Soft lining between a below-knee stump and the hard shell of its prosthesis. The wearer takes it out to wash it, without tools, and it must not slip out in walking.

Heights run along the stump from its end. A separate end pad is glued on at 29 mm; you design what lies above. The shell follows the stump and will be printed to suit your thickness, up to 8 mm. It has a slight waist about 85 to 125 mm up, some 2 mm a side narrower than below. Its edge is 221 mm up in front, 230 and 240 at the sides, and 154 at the rear, where the knee folds to 90°. That edge must not touch skin.

The wearer's weight, 1,200 N, passes through it at the tendon and the shin. Sweat every day. Each of the 60 a year fits one stump, of which we have the plaster positive.

It touches skin and gets washed, so I use closed-cell foam of about 35 Shore A, which takes up no sweat. At 5 mm it softens the pressure without letting the stump wander in the shell.

Each one fits a single stump, so a lasting mould makes no sense. The foam is poured cold between plaster halves taken off the wearer's positive and that positive itself. The core is split at the waist, so it draws out at both ends.

The outside follows the shell with 0.1 mm of play. Below the waist it is about 2 mm a side wider, so it has to squeeze past. That holds it in walking, and a pull by hand brings it out.

The top edge follows the shell's edge and stands 12 mm above it, so skin meets foam only. At the rear it stands just 6 mm proud, to leave room for the bent knee. The lower end is flat at 29 mm for the pad.

The model, in CadQuery:

```python
"""Liner. z = 0 lies 27 mm below the stump's end, so the flat lower end at 29 mm is z = 56 here. The socket is the hard shell."""

import math
import cadquery as cq

cast_rows = [  # z, outer x, inner x, front y, rear y, fullness of the front, fullness of the rear
    (0, -4, 4, -4, 4, 2, 2),
    (1, -17, 19, -20, 25, 2, 2),
    (6, -33, 36, -40, 50, 2, 2),
    (17, -47, 48, -59, 66, 1.9, 2.1),
    (38, -56, 53, -72, 73, 1.8, 2.2),
    (72, -56, 52, -71, 73, 1.95, 2.2),
    (112, -54, 49, -68, 71, 2, 2.2),
    (152, -53, 48.5, -67, 65, 2.1, 2.3),
    (177, -52, 53, -69, 63, 2.2, 2.5),
    (207, -51, 60, -76, 71, 2.2, 2.7),
    (237, -50, 62.5, -80, 79, 2.05, 2.7),
    (292, -49, 65, -78, 82, 2.05, 2.7),
]
end_rows = [  # the lowest rows for the inside: the wall grows to a floor of 17, and leaves the liner 2 of undercut a side
    (13, -4, 4, -4, 4, 2, 2),
    (13.5, -17, 19, -20, 24, 2, 2),
    (16.5, -32, 34, -39, 47, 2, 2),
    (25, -45, 45, -56, 61, 1.9, 2.1),
    (43, -53, 50, -67, 67, 1.8, 2.2),
    (74, -54, 50.5, -66, 68, 1.95, 2.2),
    (112, -53.5, 48.5, -65.5, 68, 2, 2.2),
]
reliefs = [  # angle, half its spread, from z, to z, softness, how far it stands out
    (-90, 23, 208, 223, 6, -6),  # bar under the kneecap
    (-50, 28, 80, 156, 30, -4),  # flank of the shin bone
    (65, 30, 174, 330, 7, 19),  # flare for the inner hamstrings
    (148, 34, 185, 330, 16, 21),  # flare for the outer hamstrings
    (-135, 30, 82, 192, 30, 4.5),  # room for the shin's crest
]
brim_rows = [  # angle, z
    (-90, 248), (-60, 252), (-30, 256), (0, 257), (24, 253), (39, 242), (46, 214), (51, 189), (62, 174),
    (90, 181), (117, 187), (133, 199), (139, 223), (146, 248), (158, 262), (180, 267), (210, 265), (240, 258),
]
brim_radius = 75  # mean distance of the brim from the socket's axis
socket_wall = 4
liner_t, liner_play, liner_proud, liner_proud_rear = 5, 0.1, 12, 6
cap_z, cap_t = 56, 10
port_at = (-57, 29)
port_room = 26, 18, 7, 0.4  # the shell's inside swells out to a hole low in its wall, below this part: half its spread, its z, the height in which it fades, and its share of the radius


def pairwise(items):
    return list(zip(items, items[1:]))


def fair(rows, knots=None):
    """The batten curve (natural cubic spline) through rows of sizes; knots default to the first column."""
    knots = knots or [row[0] for row in rows]
    gaps = [b - a for a, b in pairwise(knots)]
    bend = [[0.0] * len(rows[0]) for _ in rows]
    for _ in range(30):
        for k, (g, h) in enumerate(pairwise(gaps), 1):
            around = zip(rows[k - 1], rows[k], rows[k + 1], bend[k - 1], bend[k + 1])
            bend[k] = [(6 * ((c - b) / h - (b - a) / g) - g * p - h * q) / (2 * (g + h)) for a, b, c, p, q in around]

    def row_at(t):
        k = min(max(sum(knot <= t for knot in knots) - 1, 0), len(gaps) - 1)
        v = (t - knots[k]) / gaps[k]
        u = 1 - v
        ends = zip(rows[k], rows[k + 1], bend[k], bend[k + 1])
        return [u * a + v * b + ((u**3 - u) * p + (v**3 - v) * q) * gaps[k] ** 2 / 6 for a, b, p, q in ends]

    return row_at


def run(rows, column):
    """Distance along the outline that the first column and another one draw."""
    distances = [0]
    for a, b in pairwise(rows):
        distances.append(distances[-1] + math.hypot(b[0] - a[0], b[column] - a[column]))
    return distances


def steps(start, end, count):
    return [start + (end - start) * k / count for k in range(count + 1)]


def oval(angle, fullness, half_x=1, half_y=1):
    """Radius of an oval at that angle; fullness 2 is an ellipse, 3 is nearer a rectangle."""
    c, s = math.cos(math.radians(angle)), math.sin(math.radians(angle))
    return (abs(c / half_x) ** fullness + abs(s / half_y) ** fullness) ** (-1 / fullness)


def polar(angle, radius):
    return radius * math.cos(math.radians(angle)), radius * math.sin(math.radians(angle))


def closed_curve(points):
    edge = cq.Edge.makeSpline(points, periodic=True, parameters=list(range(len(points) + 1)))
    return cq.Wire.assembleEdges([edge])


cast_knots = run(cast_rows, 2)
cast_at = fair(cast_rows, cast_knots)
inside_at = fair(end_rows + cast_rows[len(end_rows):], cast_knots)


def cast_row(t, depth, end_pad=0):
    """The row at t of the layer that lies depth under the socket's outside, and end_pad deeper at the bottom; the inner ones follow the thick end."""
    (z, x0, x1, y0, y1, *fullness), a, b = map(inside_at if depth > 0 else cast_at, (t, t - 0.1, t + 0.1))
    widening = sum(abs(q) - abs(p) for p, q in zip(a[1:5], b[1:5])) / 4
    inward, up = polar(math.degrees(math.atan2(widening, b[0] - a[0])), 1)
    depth += end_pad * up**2
    inward *= depth
    return z + depth * up, x0 + inward, x1 - inward, y0 + inward, y1 - inward, *fullness


def bell(angle, middle, spread):
    return math.exp(-((((angle - middle + 180) % 360 - 180) / spread) ** 2))


def cast_point(row, angle, depth=0):
    z, x0, x1, y0, y1, front, rear = row
    radius = oval(angle, rear if angle % 360 < 180 else front, (x1 - x0) / 2, (y1 - y0) / 2)
    for middle, spread, start, end, soft, out in reliefs:
        start += 0.5 * depth if out > 0 else 0
        radius += out * bell(angle, middle, spread) * (math.tanh((z - start) / soft) - math.tanh((z - end) / soft)) / 2
    if depth > 0:
        spread, start, fade, share = port_room
        radius *= 1 + share * bell(angle, port_at[0], spread) * math.exp((start - z) / fade)
    x, y = polar(angle, radius)
    return cq.Vector((x0 + x1) / 2 + x, (y0 + y1) / 2 + y, z)


def cast_ring(row, depth=0):
    return closed_curve([cast_point(row, angle, depth) for angle in steps(90, 450, 60)[:-1]])


def cast_layer(depth, end_pad=0):
    """The solid within the layer at that depth."""
    return cq.Solid.makeLoft([cast_ring(cast_row(t, depth, end_pad), depth) for t in steps(0, cast_knots[-1], 54)])


def station(z):
    """Where the socket's outside is at height z."""
    low, high = 0, cast_knots[-1]
    for _ in range(40):
        t = (low + high) / 2
        low, high = (t, high) if cast_at(t)[0] < z else (low, t)
    return t


def on_socket(angle, z):
    """The plane that touches the socket's outside there."""
    point = lambda a, h: cast_point(cast_at(station(h)), a)
    around, upward = point(angle + 0.5, z) - point(angle - 0.5, z), point(angle, z + 0.5) - point(angle, z - 0.5)
    return cq.Plane(origin=point(angle, z), xDir=around, normal=around.cross(upward))


def brim_band(depth, wall, proud=0, proud_rear=0):
    """The crowned band that trims a wall at that depth, proud of the socket's brim."""
    per_degree = math.radians(brim_radius)
    rows = [((angle + turn) * per_degree, z) for turn in (-360, 0, 360) for angle, z in brim_rows]
    knots = run(rows, 1)
    brim_at = fair(rows, knots)
    edge = []
    for t in steps(knots[len(brim_rows)], knots[2 * len(brim_rows)], 96)[:-1]:
        way = (cq.Vector(*brim_at(t + 1)) - cq.Vector(*brim_at(t - 1))).normalized()
        spot = cq.Vector(*brim_at(t))
        rear = math.exp(-(((spot.x / per_degree - 90) / 34) ** 4))
        spot = spot + cq.Vector(-way.y, way.x) * (proud + (proud_rear - proud) * rear)
        edge.append(on_socket(spot.x / per_degree, spot.y))
    rings = []
    for across in steps(-wall / 2 - 3, wall / 2 + 3, 4):
        ring = []
        for before, here, after in zip(edge[-1:] + edge, edge, edge[1:] + edge[:1]):
            outward = here.zDir.cross(after.origin - before.origin).normalized()
            ring.append(here.origin - here.zDir * (depth + wall / 2 + across) - outward * (0.6 * across**2 / wall))
        rings.append(closed_curve(ring))
    return cq.Workplane(obj=cq.Solid.makeLoft(rings)).faces("not %PLANE").val()


def trimmed(wall, band):
    return min(wall.split(band).Solids(), key=lambda part: part.BoundingBox().zmin)


liner_depth = socket_wall + liner_play


def stump():
    """The room inside the liner."""
    return cast_layer(liner_depth + liner_t, cap_t - liner_t)


def liner_wall():
    return cast_layer(liner_depth).cut(stump())


liner = cq.Workplane(
    obj=trimmed(liner_wall(), brim_band(liner_depth, liner_t, liner_proud, liner_proud_rear))
).cut(cq.Workplane("XY").box(200, 200, cap_z, centered=(True, True, False)))

result = liner
```
